The fan end of a lift motor sticks out over an electrical box, and it needs a shield against rain, knocks and fingers that still lets the fan breathe. Take the motor's axis and its fan end as datum. The motor's case is 108 mm deep and 106 mm high.

The box's roof lies 69 mm below the axis and ends 65 mm behind it. The motor's own cowl covers the fan, with slots 5 mm wide. In front, a flat tab 65 mm from the axis has two M4 nuts, 61 mm below it, one 33 mm inboard of the fan end and one 16 mm beyond. Behind, an M4 standoff ends 80 mm from the axis, also 61 mm below and 8.5 mm inboard. The shield comes off for service. There is no load but handling; 200 a year.

Air must reach the fan from its end, so the hood stands 30 mm beyond it, and the end face carries the vents: eight slots of 41 × 4.5 mm, about 14 cm² in all. They are too narrow for a finger.

One laser-cut blank of 1.5 mm DC01 makes the whole hood. Four flanges fold back from the end face, over the front, the top, a slanted rear edge and the back. They reach 44 mm over the motor's case, which keeps rain off the fan. The bottom stays open, because the box's roof closes most of it. A gap of 15 mm is left behind the roof, and one of 26 mm between the motor's case and the back flange, so a finger can still get in there; the cowl's 5 mm slots keep it from the fan. Inside, the top clears the motor by almost 3 mm. The front flange lies on the tab and takes two screws, and the back flange takes one at the standoff, so three M4 screws free it. It is powder coated after bending.

The model, in build123d:

```python
"""Motor hood.

x runs to the rear, y up and z outward along the motor's axis, so RIGHT points to the rear here and BACK up.
z = 0 is the inside of the end face. The motor's axis lies at x = 135.4, y = 278.7, and its fan end at z = -30.5.
HOOD_LEFT, HOOD_RIGHT and HOOD_SCREW_XS are places along the axis, on a scale that has the fan end at 149.
"""

import math
from build123d import *

DOWN = (0, 0, -1)
RIGHT = (1, 0, 0)
LEFT = (-1, 0, 0)
BACK = (0, 1, 0)
LOW = (Align.CENTER, Align.CENTER, Align.MIN)
CLEAR = {3: 3.4, 4: 4.5, 5: 5.5, 6: 6.6, 8: 9, 10: 11}
LIFT_FRONT = 72
COVER_T = 2
HOOD_T, HOOD_LEFT, HOOD_RIGHT, HOOD_BACK, HOOD_LOW, HOOD_H, HOOD_KNEE, HOOD_SLOPE = 1.5, 105, 181, 215, 211, 336, 296, 25
HOOD_SCREW_XS, HOOD_SCREW_H = (116, 165), 218
VENT, VENT_AT, VENT_PITCH = (41, 4.5), (131, 260), (55, 10.5)


def along(point, way, x=None):
    """The place at point whose z runs along way."""
    return Plane(origin=point, x_dir=x, z_dir=way).location


def outline(points, plane=Plane.XY):
    """A closed figure; a third number chamfers that corner, or rounds it if negative."""
    with BuildSketch(plane) as figure:
        Polygon(*[p[:2] for p in points], align=None)
        for u, v, size in (p for p in points if len(p) == 3):
            corner = figure.vertices().sort_by_distance((u, v, 0))[0]
            if size > 0:
                chamfer(corner, size)
            else:
                fillet(corner, -size)
    return figure.sketch


def flange(start, end, outward, rise, length, t, wider=0):
    """A square bend of radius t and its leg. start to end: where the bend leaves the sheet's inner face; length counts from that face."""
    start, end = Vector(start), Vector(end)
    width = (end - start).length
    across = Plane(origin=(start + end) / 2, x_dir=outward, z_dir=Vector(outward).cross(Vector(rise)))
    with BuildPart() as leg:
        with BuildSketch(across):
            with Locations((0, t)):
                Circle(2 * t)
                Circle(t, mode=Mode.SUBTRACT)
                Rectangle(2 * t, 2 * t, align=(Align.MIN, Align.MAX), mode=Mode.INTERSECT)
        extrude(amount=width / 2, both=True)
        extrude(outline([(t, t), (2 * t, t), (2 * t, length), (t, length)], across), width / 2 + wider, both=True)
    return leg.part


def radial(radius, degrees):
    return Vector(radius, 0).rotate(Axis.Z, degrees)


t, depth = HOOD_T, HOOD_RIGHT - HOOD_T - HOOD_LEFT
front, back, top = LIFT_FRONT - COVER_T + t, HOOD_BACK - t, HOOD_H - 2 * t
ridge = back - (top - HOOD_KNEE) * math.tan(math.radians(HOOD_SLOPE))
corners = [(front, HOOD_LOW), (front, top), (ridge, top), (back, HOOD_KNEE), (back, HOOD_LOW)]
with BuildPart() as hood:
    with BuildSketch():
        add(outline(corners))
        with Locations(VENT_AT), GridLocations(*VENT_PITCH, 2, 4):
            SlotOverall(*VENT, mode=Mode.SUBTRACT)
    extrude(amount=t)
    for start, end, outward, wider in zip(corners, corners[1:], (LEFT, BACK, radial(1, HOOD_SLOPE), RIGHT), (2.2, 1.8, 1, 1)):
        relief = (Vector(end) - Vector(start)).normalized()
        add(flange(Vector(start) + relief, Vector(end) - relief, outward, DOWN, depth, t, wider))
    screws = [along((front, HOOD_SCREW_H, x - HOOD_RIGHT + t), LEFT) for x in HOOD_SCREW_XS]
    with Locations(*screws, along((back, HOOD_SCREW_H, sum(HOOD_SCREW_XS) / 2 - HOOD_RIGHT + t), RIGHT)):
        Cylinder(CLEAR[4] / 2, 3 * t, align=LOW, mode=Mode.SUBTRACT)

result = hood.part
```
